Design the hub that carries an encoder's glass disc and turn-counting magnet on the rear end of a motor shaft. Stations are measured rearward from the rear bearing's face.

- Shaft end: 7.98 mm across, up to 3.8, with an M3 thread in its centre. A flat 3.5 from the axis starts at 1.1.
- Bearing inner ring: 12 to 18.4 across. The hub must press on it and nothing else.
- Code disc: 32 × 12 × 1, front face at 5.8. It is nudged true on the turning shaft before bonding and needs 0.3 all round.
- Ring magnet: 10 × 6 × 3, from 5.5 to 8.5, bonded.
- M3 button-head screw of non-magnetic A4 stainless steel, head 5.7 × 1.65; it may lie inside the magnet's ring.
- Surrounding bore: 27.

It turns at up to 6,000 rpm, must not slip, and must come off for service. It must not disturb the magnet's field. 60,000 a year.

Everything here but the set screw's hole is round and shares one axis, so the hub is turned from bar. Aluminium 6061-T6 is light and non-magnetic, which leaves the ring magnet's field alone.

The 8 mm bore fits the shaft with 0.02 mm of play. A 1 mm web takes the centre screw. It stands 0.4 mm clear of the shaft's end, so the screw's pull goes through the hub's front face into the bearing ring. At 0.5 N m that pull is about 830 N. An M2.5 set screw on the shaft's flat stops rotation.

The disc rests on a 19 mm flange. Its spigot is 11.4 mm in the disc's 12 mm bore, which gives the 0.3 mm needed for centring.

Inside the spigot a 10.05 mm recess, 1.5 mm deep, seats the magnet, and half of the magnet stands out. A 6.2 mm pocket below it lets the screw's head sit partly in the magnet's bore, which keeps the hub 7 mm long.

CAD program (CadQuery, mm):

```python
"""Disc hub. Z runs rearward from the motor's mounting face, so the rear bearing's face is at 67.5."""

import cadquery as cq

M3_CLEAR = 3.4
M25 = 2.5
LEAD_IN = 0.3
REAR_BEARING, REAR_BEARING_AT = (12, 32, 10), 57.5  # 6201
REAR_BEARING_END = REAR_BEARING_AT + REAR_BEARING[2]
TAIL_D = 8
HUB_D = 15
HUB_FLANGE_D = 19
HUB_FLANGE_T = 1.3
HUB_WEB, HUB_SEAT, HUB_POCKET, SET_SCREW_AT = 71.7, 72.7, 6.2, 70.2
DISC_BORE = 12
DISC_T = 1
DISC_AT = 73.3
DISC_FLOAT = 0.3  # room all round the hub's spigot, in which the disc is centred by its tracks
COUNTER_D = 10
COUNTER_SEAT = 1.5
BOND = 0.05
HUB_END = DISC_AT + DISC_T + 0.2


def revolved(profile):
    """A profile of (diameter, station) corners, revolved about the axis."""
    return (
        cq.Workplane("XZ")
        .polyline([(d / 2, z) for d, z in profile])
        .close()
        .revolve(360, (0, 0, 0), (0, 1, 0))
    )


def mouth(bore, face, way):
    """Profile of a bore's lead-in chamfer; way points into the bore."""
    return [(bore + 2 * LEAD_IN, face), (bore, face + way * LEAD_IN)]


HUB_OUTSIDE = [(HUB_D - 2 * LEAD_IN, REAR_BEARING_END), (HUB_D, REAR_BEARING_END + LEAD_IN), (HUB_D, DISC_AT - HUB_FLANGE_T), (HUB_FLANGE_D, DISC_AT - HUB_FLANGE_T),
               (HUB_FLANGE_D, DISC_AT), (DISC_BORE - 2 * DISC_FLOAT, DISC_AT), (DISC_BORE - 2 * DISC_FLOAT, HUB_END)]
HUB_BORE = [*mouth(TAIL_D, REAR_BEARING_END, 1), (TAIL_D, HUB_WEB), (M3_CLEAR, HUB_WEB)]
HUB_RECESS = [(COUNTER_D + BOND, HUB_END), (COUNTER_D + BOND, HUB_END - COUNTER_SEAT), (HUB_POCKET, HUB_END - COUNTER_SEAT)]

hub = revolved([*HUB_OUTSIDE, *HUB_RECESS, (HUB_POCKET, HUB_SEAT), (M3_CLEAR, HUB_SEAT), *HUB_BORE[::-1]])
set_screw = cq.Workplane("XZ", origin=(0, 0, SET_SCREW_AT)).circle(M25 / 2).extrude(-HUB_D)

result = hub.cut(set_screw)
```
